The last gear of a model servo turns the control horn. It also turns the position sensor and hits the end stops.

Heights in mm from the wheel's underside:
- Driven by a 16-tooth pinion, module 0.4, 20°, shift +0.25, at 11.4 centres, spanning 0.3 to 3.8. Ratio about 2.56. Room for the wheel: Ø17.4. Above it, a Ø14.5 wheel turns on the pinion's axis, from 4 to 6.
- Lower bearing 5 x 9 x 3 on a fixed post, from -0.5 to 2.5. Upper bearing 6 x 10 x 3, from 6.7 to 9.7.
- Sensor shaft from below: Ø3, split, 2.08 over its flats, ending at 4.4. No play allowed.
- Horn: 25-tooth spline Ø5.9, from 10.8 to 15, with an M3 screw 6 deep.
- Fixed stops above 3.9, 95° to either side of mid-travel, hollowed for a Ø2.4 round at radius 6.1. At mid-travel that round is opposite the pinion, and the sensor shaft's flats are parallel to the line from the axis to it.
- 0.88 N m; 88 N sideways at 13; 144 N at the stops.
- 50,000 a year.

Teeth, spline, an off-centre lug and a blind slot in one small piece suit metal injection moulding. Turning couldn't leave the lug.

The centres and the ratio give 41 teeth with a shift of -0.25, and a wheel of 17.0 mm. The tooth force is 0.88 N m / 8.2 mm = 107 N, on about 3.2 mm of face. That means some 240 MPa in bending and high flank pressure, so the steel is 16MnCr5, case-hardened and then nickel-plated.

The lower bearing is pressed into the wheel itself, in an 8.99 mm seat, which saves 2.5 mm of height. The upper journal is 5.99 mm, a push fit, so the gear comes out for service. Both are ground after hardening.

The sensor's slot is 2.00 mm wide, and the split shaft springs into it. The stop lug is 2.4 mm thick and 2.5 mm high; 144 N at 1.4 mm above the wheel bends it with about 150 MPa. The M3 thread leaves 1.2 mm of wall under the spline.

CAD program (CadQuery, mm):

```python
"""Output gear."""

import math
import cadquery as cq


class Teeth:
    def __init__(self, module, count, shift, backlash, topping=0, angle=20):
        self.module, self.count, self.shift = module, count, shift
        self.backlash, self.topping, self.angle = backlash, topping, angle


class Bearing:
    def __init__(self, bore, outside, width):
        self.bore, self.outside, self.width = bore, outside, width


LEAD_IN = 0.3
OUTPUT_WHEEL = Teeth(0.4, 41, -0.25, 0.03)
OUTPUT_Z, OUTPUT_T, HUB_D, SHAFT_TOP = 29, 3.5, 7.2, 44
SPLINE_TEETH, SPLINE_D, SPLINE_ROOT_D, SPLINE_LAND, SPLINE_Z, SPLINE_CHAMFER = 25, 5.9, 5.35, 0.14, 39.8, (0.4, 0.7)
HORN_THREAD, HORN_THREAD_L, HORN_DRILL, HORN_DRILL_L = 3, 6, 2.5, 7.5
SLOT_W = 2
SLOT_L = 4
SLOT_DEPTH = 2
RING_RELIEF = 0.3
STOP_R = 6.1
STOP_LUG_D = 2.4
STOP_LUG_H = 2.5
UPPER_BEARING, LOWER_BEARING, UPPER_BEARING_Z, LOWER_BEARING_Z, END_PLAY = Bearing(6, 10, 3), Bearing(5, 9, 3), 35.7, 28.5, 0.2
LOWER_SEAT_D = LOWER_BEARING.outside - 0.01
JOURNAL_D = UPPER_BEARING.bore - 0.01
LOWER_SEAT_L = LOWER_BEARING_Z + LOWER_BEARING.width - OUTPUT_Z
HUB_L = UPPER_BEARING_Z - END_PLAY - OUTPUT_Z


def polar(r, angle):
    return r * math.cos(math.radians(angle)), r * math.sin(math.radians(angle))


def turned(outline, x=0, y=0):
    """A solid of revolution about an upright axis at x, y, from its (radius, z) outline."""
    return cq.Workplane("XZ").polyline(outline).close().revolve(360, (0, 0, 0), (0, 1, 0)).translate((x, y, 0))


def seat(d, mouth, floor, lead_in=LEAD_IN):
    """The outline of a round seat with a lead-in at its mouth."""
    way = math.copysign(lead_in, floor - mouth)
    return [(0, mouth), (d / 2 + lead_in * 0.6, mouth), (d / 2, mouth + way), (d / 2, floor), (0, floor)]


def tip_d(teeth):
    return teeth.module * (teeth.count + 2 + 2 * teeth.shift) - teeth.topping


def root_d(teeth):
    return teeth.module * (teeth.count - 2.5 + 2 * teeth.shift)


def half_tooth(teeth, r):
    """Half the angle that an involute tooth takes up at radius r."""
    pitch_r, alpha = teeth.module * teeth.count / 2, math.radians(teeth.angle)
    thick = teeth.module * (math.pi / 2 + 2 * teeth.shift * math.tan(alpha)) - teeth.backlash
    here = math.acos(min(pitch_r * math.cos(alpha) / r, 1))
    return math.degrees(thick / (2 * pitch_r) + math.tan(alpha) - alpha - math.tan(here) + here)


def gear_plan(teeth, outside=None):
    """Involute teeth with round roots; one tooth points along +x."""
    tip, root, pitch = (outside or tip_d(teeth)) / 2, root_d(teeth) / 2, 360 / teeth.count
    foot = root + 0.2 * teeth.module
    start = teeth.module * teeth.count / 2 * math.cos(math.radians(teeth.angle))
    flank = [(r, half_tooth(teeth, r)) for r in (start + (tip - start) * (k / 5) ** 1.5 for k in range(6))]
    foot_angle, tip_angle = flank[0][1], flank[-1][1]
    plan = cq.Workplane("XY").moveTo(*polar(foot, -foot_angle))
    for k in range(teeth.count):
        mid = k * pitch
        plan = (
            plan.lineTo(*polar(start, mid - foot_angle))
            .spline([polar(r, mid - a) for r, a in flank[1:]], includeCurrent=True)
            .threePointArc(polar(tip, mid), polar(tip, mid + tip_angle))
            .spline([polar(r, mid + a) for r, a in flank[-2::-1]], includeCurrent=True)
            .lineTo(*polar(foot, mid + foot_angle))
            .threePointArc(polar(root, mid + pitch / 2), polar(foot, mid + pitch - foot_angle))
        )
    return plan.close()


def spline():
    """The serrated end of the output shaft: sloping flanks and a chamfered tip."""
    start, top, (across, along) = SPLINE_Z - OUTPUT_Z, SHAFT_TOP - OUTPUT_Z, SPLINE_CHAMFER
    pitch, land, r = 360 / SPLINE_TEETH, math.degrees(SPLINE_LAND / SPLINE_D), SPLINE_D / 2
    tooth = ((SPLINE_D, -land), (SPLINE_D, land), (SPLINE_ROOT_D, pitch / 2 - land), (SPLINE_ROOT_D, pitch / 2 + land))
    return (
        cq.Workplane("XY", origin=(0, 0, start))
        .polyline([polar(d / 2, k * pitch + at) for k in range(SPLINE_TEETH) for d, at in tooth])
        .close()
        .extrude(top - start)
        .intersect(turned([(0, start), (r + across, start), (r + across, top - 2 * along), (r - across, top), (0, top)]))
    )


def drive_slot():
    """The slot for the potentiometer's shaft."""
    return cq.Workplane("XY", origin=(0, 0, LOWER_SEAT_L + RING_RELIEF)).slot2D(SLOT_L, SLOT_W).extrude(SLOT_DEPTH)


def output_outline():
    """The outline of the output gear as (radius, z), from the wheel's underside to the spline."""
    wheel, hub, journal = tip_d(OUTPUT_WHEEL) / 2, HUB_D / 2, JOURNAL_D / 2
    start = SPLINE_Z - OUTPUT_Z
    return [(wheel, 0), (wheel, OUTPUT_T - 0.2), (wheel - 0.2, OUTPUT_T), (hub, OUTPUT_T), (hub, HUB_L), (journal, HUB_L),
            (journal, start - LEAD_IN), (journal - 0.03, start)]


top, start = SHAFT_TOP - OUTPUT_Z, SPLINE_Z - OUTPUT_Z
pocket, relief = LOWER_SEAT_L + RING_RELIEF, LOWER_BEARING.outside / 2 - 0.5
thread, drill = HORN_THREAD / 2, HORN_DRILL / 2
gear = (
    gear_plan(OUTPUT_WHEEL, tip_d(OUTPUT_WHEEL) + 0.02)
    .extrude(OUTPUT_T)
    .union(cq.Workplane("XY", origin=(0, 0, OUTPUT_T)).circle(HUB_D).extrude(start - OUTPUT_T))
    .intersect(turned([(0, 0), *output_outline(), (0, start)]))
    .union(spline())
)

# Bearing seat, drive slot, stop lug and horn thread
gear = gear.cut(turned(seat(LOWER_SEAT_D, 0, LOWER_SEAT_L)[:-1] + [(relief, LOWER_SEAT_L), (relief, pocket), (0, pocket)]))
gear = gear.cut(drive_slot())
lug, lug_top = STOP_LUG_D / 2, OUTPUT_T + STOP_LUG_H
gear = gear.union(turned([(0, OUTPUT_T), (lug + 0.2, OUTPUT_T), (lug, OUTPUT_T + 0.2), (lug, lug_top - 0.2), (lug - 0.2, lug_top), (0, lug_top)], STOP_R))
gear = gear.cut(turned([(0, top), (thread + 0.2, top), (thread, top - 0.2), (thread, top - HORN_THREAD_L), (drill, top - HORN_THREAD_L), (drill, top - HORN_DRILL_L),
                        (0, top - HORN_DRILL_L - 0.6 * drill)]))

result = gear
```
